- Couples a robot's forearm tube to the port of the next piece. One sits at each end.
- Datum: the port's floor, in a recess 71 mm across and 5 mm deep.
- Ten M3 hexagon screws already stand in the floor on a 62 mm circle, every 30° but for 0° and 180°. Tightened, their 6 mm washers bear 6.5 mm above the floor; the heads are 5.5 mm across flats and end 9 mm above it.
- A radial M2 locating screw enters at 0°, 2.2 mm up.
- Tube: 75 mm outside, starting 11 mm above the floor, with a 70 mm bore for 20 mm. A spanner works in the 6 mm between port and tube.
- Two dowels, 4 mm thick and 6 mm long, pin the tube at 90° and 270°, 23 mm above the floor, flush with its outside.
- Four wires pass through the middle.
- Worst bending: about 305 N m, in an emergency stop at the elbow end.
- 2,000 a year.

The screws stand in the port before the tube arrives, so the rim has to pass over their heads. It has ten keyholes: 6.8 mm openings for the heads, then 3.4 mm slots. A twist of 11° brings the slots under the washers.

The piece is turned from 6061-T6 and the keyholes are milled. The rim is 70.88 mm across, which centres it in the port, and 6.5 mm thick. Behind it a neck 53 mm across leaves the heads and a spanner free. The rim is bent where it meets the neck. The outermost screw pulls 305 × 0.866 / (4 × 0.031) = 2.1 kN, 4.5 mm further out, on 14 mm of rim: 2,100 × 4.5 / (14 × 6.5² / 6) = 96 MPa, well under the alloy's yield.

The neck and the plug's floor are bent harder than the rim. In a neck wall of 4 mm, the same pull would act 6.5 mm from the wall's middle, on 12.8 mm of it: 2,100 × 6.5 / (12.8 × 4² / 6) = 400 MPa, where 6061-T6 yields at about 240. A plug's floor of 5 mm would see up to 2,100 × 7 / (14 × 5² / 6) = 252 MPa. Rim and tube take over a part of this, but not surely enough. So both are 8 mm thick: the bore is 37 mm across, which still passes the wires, and the plug's hollow starts 19 mm above the port's floor, 2 mm clear of the dowel holes. The neck sees 2,100 × 8.5 / (11.8 × 8² / 6) = 142 MPa, about 165 with the straight pull, and the floor up to 2,100 × 7 / (14 × 8² / 6) = 98 MPa.

The plug, 69.9 mm across and 20 mm long, is bonded into the tube. The glue sees about 305,000 / (π × 35² × 20) = 4 MPa. Two 4 mm dowel holes fix the angle. The plug is hollowed to a 3 mm wall to save weight.

The model, in CadQuery:

```python
"""Forearm end. A keyhole rim on a plug that is bonded and pinned into the tube."""

import math
import cadquery as cq

PITCH = {2: 0.4, 2.5: 0.45, 3: 0.5, 4: 0.7, 6: 1}
CLEARANCE = {2: 2.4, 2.5: 2.9, 3: 3.4, 4: 4.5, 8: 9}
COUPLING_SLIP = 0.06
BOND = 0.05  # glue line
LEAD = 0.4  # lead-in chamfer
COUPLING_ANGLES = [a for a in range(30, 360, 30) if a != 180]
LOCATOR_SEAT = 1.2


class SMALL:
    """The three wrist joints."""
    # skin
    r = 37.5
    front, seam = -49, -55
    # coupling
    m, recess, recess_r, bolt_r, twist, keyhole, disc_rim = 3, 5, 35.5, 31, 11, 6.8, 6.5
    locator, locator_length = 2, 5
    face = seam - recess


TUBE_SKIM = 0.5
LINK_PIN, LINK_PIN_AT = 4, 12  # dowels through each bonded tube end, so far from it
FOREARM_WALL, FOREARM_PLUG, FOREARM_NECK_R = 3, 20, 26.5
FOREARM_NECK_WALL = 8  # also the plug's floor; the screws' pull bends both in an emergency stop
FOREARM_PIN, FOREARM_PIN_ANGLES = 6, (90, 270)  # filled and painted over
FOREARM_SEAT_R = SMALL.r - FOREARM_WALL + TUBE_SKIM


def tan(degrees):
    return math.tan(math.radians(degrees))


def polar(r, angle):
    return r * math.cos(math.radians(angle)), r * math.sin(math.radians(angle))


def section(*corners):
    """Half section of a turned piece: corners (r, z), or (r, z, chamfer)."""
    points = []
    for before, (r, z, *cut), after in zip(corners[-1:] + corners[:-1], corners, corners[1:] + corners[:1]):
        here = cq.Vector(r, z)
        points += [here + (cq.Vector(*other[:2]) - here).normalized() * cut[0] for other in (before, after)] if cut else [here]
    return cq.Workplane("XZ").polyline(points).close()


def drill_depth(m, thread):
    return thread + 2 * PITCH[m]


def thread_depth(m, reach):
    """Thread for a screw that reaches so far in."""
    return reach + 2 * PITCH[m]


def tapped(m, thread):
    """A blind tapped hole under z = 0."""
    core, deep = (m - PITCH[m]) / 2, drill_depth(m, thread)
    return section((0, 0), (m / 2, 0), (m / 2, -thread), (core, -thread), (core, -deep), (0, -deep - core * tan(20))).revolve(360, (0, 0, 0), (0, 1, 0))


def locator_thread(s):
    return thread_depth(s.locator, s.locator_length - LOCATOR_SEAT)


def keyhole(s, depth):
    """The screw heads pass the round ends, and a twist brings them behind the slots."""
    half = CLEARANCE[s.m] / 2
    inner, outer = s.bolt_r - half, s.bolt_r + half
    x, y = polar(s.bolt_r, s.twist)
    dx, dy = polar(half, s.twist + 90)
    slot = (
        cq.Workplane("XY")
        .moveTo(inner, 0)
        .threePointArc((s.bolt_r, -half), (outer, 0))
        .threePointArc(polar(outer, s.twist / 2), polar(outer, s.twist))
        .threePointArc((x + dx, y + dy), polar(inner, s.twist))
        .threePointArc(polar(inner, s.twist / 2), (inner, 0))
        .close()
        .extrude(depth)
    )
    return slot.union(cq.Workplane("XY").center(x, y).circle(s.keyhole / 2).extrude(depth))


def radial(angle, r, z):
    """A place at radius r whose +z points away from the axis."""
    return cq.Plane(origin=(*polar(r, angle), z), xDir=(0, 0, 1), normal=(*polar(1, angle), 0))


def link_pins(r, angles, *heights):
    """They clock the link's ends, and are reamed through tube and plug in the bonding jig."""
    return [radial(angle, r, z) for z in heights for angle in angles]


FOREARM_END_PINS = link_pins(SMALL.r, FOREARM_PIN_ANGLES, SMALL.front - SMALL.face + LINK_PIN_AT)

s, plug, bore = SMALL, FOREARM_SEAT_R - BOND, FOREARM_NECK_R - FOREARM_NECK_WALL
start = s.front - s.face
end = start + FOREARM_PLUG
piece = section(
    (bore, 0, 1), (s.recess_r - COUPLING_SLIP, 0, LEAD), (s.recess_r - COUPLING_SLIP, s.disc_rim), (FOREARM_NECK_R, s.disc_rim), (FOREARM_NECK_R, start),
    (plug, start), (plug, end, 0.3), (plug - 3, end, 0.5), (plug - 3, start + FOREARM_NECK_WALL), (bore, start + FOREARM_NECK_WALL, 1),
).revolve(360, (0, 0, 0), (0, 1, 0))

opening = keyhole(s, s.disc_rim)
for angle in COUPLING_ANGLES:
    piece = piece.cut(opening.rotate((0, 0, 0), (0, 0, 1), angle))

# on the axis of the radial locating screw
piece = piece.cut(
    tapped(s.locator, locator_thread(s))
    .rotate((0, 0, 0), (0, 1, 0), 90)
    .translate((s.recess_r, 0, s.locator + 0.2))
)

for place in FOREARM_END_PINS:
    piece = piece.cut(cq.Workplane(place).circle(LINK_PIN / 2).extrude(-FOREARM_PIN))

result = piece
```
